- This is the turning shell of an outrunner motor. It carries the magnets and drives a propeller.
- Datum: the mounting face under the motor, on its axis; heights in mm.
- Shaft: 5.02 in diameter up to 13.5, narrowing to 4.98 at 13.8 and above, with a collar that stops the bell at 9.8. The propeller's hub, 9.2 in diameter with a 5 bore, is clamped on top at 13.8.
- Steel ring to be carried: 27.56 outside, 25.4 inside, from 2.4 to 9.8.
- Fourteen magnets inside the ring, 4 wide and 1 thick, evenly spaced, their tops at 10.3.
- Coils below: up to 10.9 high, between radii 7 and 10.5. Their steel core: 23 outside, 10.6 bore, top at 10.2; the bell's hub dips into that bore. The fixed flange's top is at 1.9.
- 0.147 N m at peak, 11.2 N of lift, 38,480 rpm unloaded. The coils need air.
- 4,000 a year, all balanced.

At 38,480 rpm the bell must run true, so its round faces are turned from 7075 bar, and windows, pockets and serrations are milled.

The steel ring carries the magnets, so the skirt is only 0.7 mm thick: 29 mm outside, with a 27.6 mm bore that leaves a film of adhesive. It ends 0.4 mm above the flange. The ceiling at 11.8 mm clears the coils by 0.9 mm.

The hub is 4 mm high and grips the shaft over 3.4 mm. Fourteen pockets in the shoulder, 4.1 mm wide and 0.5 mm deep, take the magnets' ends and set their spacing while the adhesive cures.

Four large and four small windows open the crown to cooling air and leave spokes between them. The large ones stop at height 10.8, so 1 mm of unbroken rim stays over the ring, and half that over the pockets.

On the propeller's seat I cut eighteen radial vee grooves, 0.25 mm deep. The hub settles into them. At a mean radius of 3.4 mm, peak torque is 43 N, or under 3 N a groove.

The model, in CadQuery:

```python
"""Bell."""

import cadquery as cq

BELL_D, BELL_BORE, BELL_NECK = 29, 27.6, 24.6
BELL_FOOT, BELL_SHOULDER, BELL_CEILING, BELL_RIM, BELL_TOP, BELL_HUB_D = 2.3, 9.8, 11.8, 12.9, 13.8, 9
BIG_WINDOW = dict(inner=6.2, inner_w=4.2, outer_w=7.8, radius=1.6, floor=10.8)
SMALL_WINDOW = dict(inner=9.3, inner_w=5.6, outer_w=7.0, radius=2.4, floor=11.4)
WINDOW_END, WINDOW_COUNT = 16.5, 4
SERRATIONS, SERRATION_DEPTH, SERRATION_FROM, SERRATION_TO = 18, 0.25, 2, 4.1  # they bite the propeller's hub
MAGNETS = 14
MAGNET_W = 4
POCKET_AT, POCKET_L, POCKET_W, POCKET_DEPTH, POCKET_R = 11.7, 3.2, MAGNET_W + 0.1, 0.5, 1  # in the bell's shoulder; they keep the magnets on pitch
SHAFT_D = 5
LEAD_IN = 0.3


def turned(profile):
    """A round piece from its half section (radius, height)."""
    return cq.Workplane("XZ").polyline(profile).close().revolve(360, (0, 0), (0, 1))


def window(inner, inner_w, outer_w, radius, floor):
    """A cooling window of the bell, along +x, open to the rim."""
    shape = (
        cq.Sketch()
        .polygon([
            (inner, -inner_w / 2),
            (WINDOW_END, -outer_w / 2),
            (WINDOW_END, outer_w / 2),
            (inner, inner_w / 2),
            (inner, -inner_w / 2),
        ])
        .vertices("<X")
        .fillet(radius)
    )
    return cq.Workplane("XY", origin=(0, 0, floor)).placeSketch(shape).extrude(BELL_TOP)


BELL_SKIRT = [(BELL_BORE / 2 + 0.2, BELL_FOOT), (BELL_BORE / 2, BELL_FOOT + LEAD_IN), (BELL_BORE / 2, BELL_SHOULDER)]
BELL_ROOM = [(BELL_NECK / 2, BELL_SHOULDER), (BELL_NECK / 2, BELL_CEILING), (BELL_HUB_D / 2, BELL_CEILING), (BELL_HUB_D / 2, BELL_SHOULDER)]
BELL_CROWN = [(BELL_HUB_D / 2, BELL_TOP), (BELL_D / 2, BELL_RIM)]


def serration():
    """A vee groove along +x, with the round end that its cutter leaves."""
    size = 2 * SERRATION_DEPTH
    vee = (
        cq.Workplane("YZ", origin=(SERRATION_FROM, 0, 0))
        .polyline([(0, 0), (size, size), (-size, size)])
        .close()
        .extrude(SERRATION_TO - SERRATION_FROM)
    )
    end = (
        cq.Workplane("XZ", origin=(SERRATION_TO, 0, 0))
        .polyline([(0, 0), (size, size), (0, size)])
        .close()
        .revolve(360, (0, 0), (0, 1))
    )
    return vee.union(end)


bore = [(SHAFT_D / 2 + LEAD_IN, BELL_SHOULDER), (SHAFT_D / 2, BELL_SHOULDER + LEAD_IN), (SHAFT_D / 2, BELL_TOP)]
part = turned([*BELL_SKIRT, *BELL_ROOM, *bore, *BELL_CROWN, (BELL_D / 2, BELL_FOOT)])

pockets = (
    cq.Sketch()
    .parray(POCKET_AT, 0, 360, MAGNETS)
    .rect(POCKET_L, POCKET_W)
    .reset()
    .vertices()
    .fillet(POCKET_R)
)
part = part.cut(cq.Workplane("XY", origin=(0, 0, BELL_SHOULDER)).placeSketch(pockets).extrude(POCKET_DEPTH))

groove = serration().translate((0, 0, BELL_TOP - SERRATION_DEPTH))
for i in range(SERRATIONS):
    part = part.cut(groove.rotate((0, 0, 0), (0, 0, 1), i * 360 / SERRATIONS))

for sizes, start in ((BIG_WINDOW, 0), (SMALL_WINDOW, 180 / WINDOW_COUNT)):
    shape = window(**sizes)
    for i in range(WINDOW_COUNT):
        part = part.cut(shape.rotate((0, 0, 0), (0, 0, 1), start + i * 360 / WINDOW_COUNT))

result = part
```
